At the centre of a regulator's diaphragm sits a small vent valve. The valve stem's ball end plugs it; when outlet pressure is too high, the diaphragm lifts off the ball and air escapes upwards. Heights are from the diaphragm's wet underside.

- Diaphragm: 1.1 mm thick, with a 6 mm hole that must not leak.
- Spring plate on top: 3.5 mm thick, 6.12 mm hole, inside a raised ring of 10.6 mm bore. This part must hold plate and diaphragm together permanently.
- Ball: 4 mm in diameter, its centre at −2.43 with the valve shut, pushing up with as much as 33 N (6.4 mm × 5.2 N/mm).
- Stop ring below: 10.4 to 14 mm in diameter, at −4.0. This part must land on it after 2.5 mm of travel, with 645 N from the main spring (840 − 2.5 × 78).
- Air with water and oil mist, −5 to 60 °C.
- Yearly need: 100,000.

One acetal moulding serves as vent seat, clamp and rivet. Acetal gives a smooth, hard cone for the ball, stands oil and water, and can be formed over after assembly.

The cone has a 90° included angle, so the 4 mm ball touches it on a 2.8 mm circle and centres itself. A 1.5 mm hole leads from there up through the stud.

The flange is 14 mm across, to cover the whole stop ring. At 645 N it carries 645 / 69 mm² = 9.3 MPa. It is 1.72 mm thick where the space is 1.5 mm. The extra 0.22 mm squeezes the diaphragm by 20% and seals its hole. The flange's upper edge is rounded to 0.5 mm, so that it does not cut the rubber.

The 6 mm stud is moulded long and then staked into a head 9 mm across and 1.2 mm thick. That overlaps the plate's hole by 1.4 mm all round and still fits inside the raised ring.

The model, in CadQuery:

```python
"""Relief seat. The stem's ball end plugs its cone; its stud is staked over the spring plate.
z = 0 is the flange's underside, 1.5 mm below the diaphragm's wet underside; z points up."""

import cadquery as cq

DIAPHRAGM_T = 1.1
SQUEEZE = 0.2
RELIEF_FLANGE, RELIEF_STUD_D, RELIEF_HOLE_D, RELIEF_CONE_R, STAKE_HEAD = (14, 1.5), 6, 1.5, 1.9, (9, 1.2)
PLATE_T = 3.5
RELIEF_FLANGE_T = RELIEF_FLANGE[1] + SQUEEZE * DIAPHRAGM_T

staked = True

head_d, head_t = STAKE_HEAD
if not staked:
    head_t *= (head_d**2 - RELIEF_HOLE_D**2) / (RELIEF_STUD_D**2 - RELIEF_HOLE_D**2)
    head_d = RELIEF_STUD_D
grip = RELIEF_FLANGE[1] + DIAPHRAGM_T + PLATE_T

seat = (
    cq.Workplane("XY")
    .circle(RELIEF_FLANGE[0] / 2)
    .extrude(RELIEF_FLANGE_T)
    .faces(">Z")
    .edges()
    .fillet(0.5)
    .faces(">Z")
    .workplane()
    .circle(RELIEF_STUD_D / 2)
    .extrude(grip - RELIEF_FLANGE_T)
    .faces(">Z")
    .workplane()
    .circle(head_d / 2)
    .extrude(head_t)
    .faces("<Z")
    .workplane()
    .cskHole(RELIEF_HOLE_D, 2 * RELIEF_CONE_R, 90)
)

result = seat
```
